A robot's screen head hangs by two arms that hook over a steel pivot pin. Each arm needs a part that locks it to the pin, yet lets the head be lifted off in service.

- Pin: 12 mm in diameter, with a flat facing down, 4 mm below its axis, along the last 10.2 mm at its end.
- Arm: aluminium, 10 mm thick. Its underside lies 3.5 mm below the pin's axis, with M5 threads 11 mm deep, 12 mm to either side of the axis. Toward the head this underside ends at a shoulder, 18.5 mm from the axis.
- Within the tilt's range, a slip clutch limits the torque between head and pin to 15 N m. One arm must be able to carry it all, without play. At either end of the range a stop holds the pin itself, so a push on the head bypasses the clutch there, and both arms share it.
- The part shouldn't stand out beyond the arm's sides.
- 200 a year, indoors.

Pressing a flat bar against the pin's flat locks it by shape, with no play. The flat is 2 x √(6² - 4²) = 8.9 mm wide. Two M5 screws at 4 kN each press with 8 kN, so the pin can't roll on its edge before 8 kN x 4.5 mm = 36 N m, over twice the clutch's limit. At the tilt's stops the two arms together hold 72 N m, which is a push of 290 N at the top of the head, 0.25 m from the pin.

The bar is 36 x 10 mm, as wide as the arm is thick, and 12 mm deep. Between the screws it bends: 4 kN x (12 - 2.2) mm = 39 N m, over a section modulus of 10 x 12² / 6 = 240 mm³, is 163 MPa. C45 takes that easily.

It is sawn from bar and drilled twice, 5.5 mm, and needs no other machining. The pin's flat lies 0.5 mm below the arm's underside, so the bar bears on the pin and never on the arm. Taking out two screws frees the arm.

The part in CadQuery (millimetres):

```python
"""Arm clamp. Drawn up against the pin's flat with 8 kN, it holds 36 N m; z = 0 bears on the flat."""

import cadquery as cq

CLAMP = (36, 12)
CLAMP_SCREW = 12
ARM_T = 10
CLEAR = {3: 3.4, 4: 4.5, 5: 5.5, 6: 6.6, 8: 8.5}

result = (
    cq.Workplane("XY")
    .rect(ARM_T, CLAMP[0])
    .extrude(-CLAMP[1])
    .pushPoints([(0, side * CLAMP_SCREW) for side in (-1, 1)])
    .circle(CLEAR[5] / 2)
    .cutBlind(-CLAMP[1])
)
```
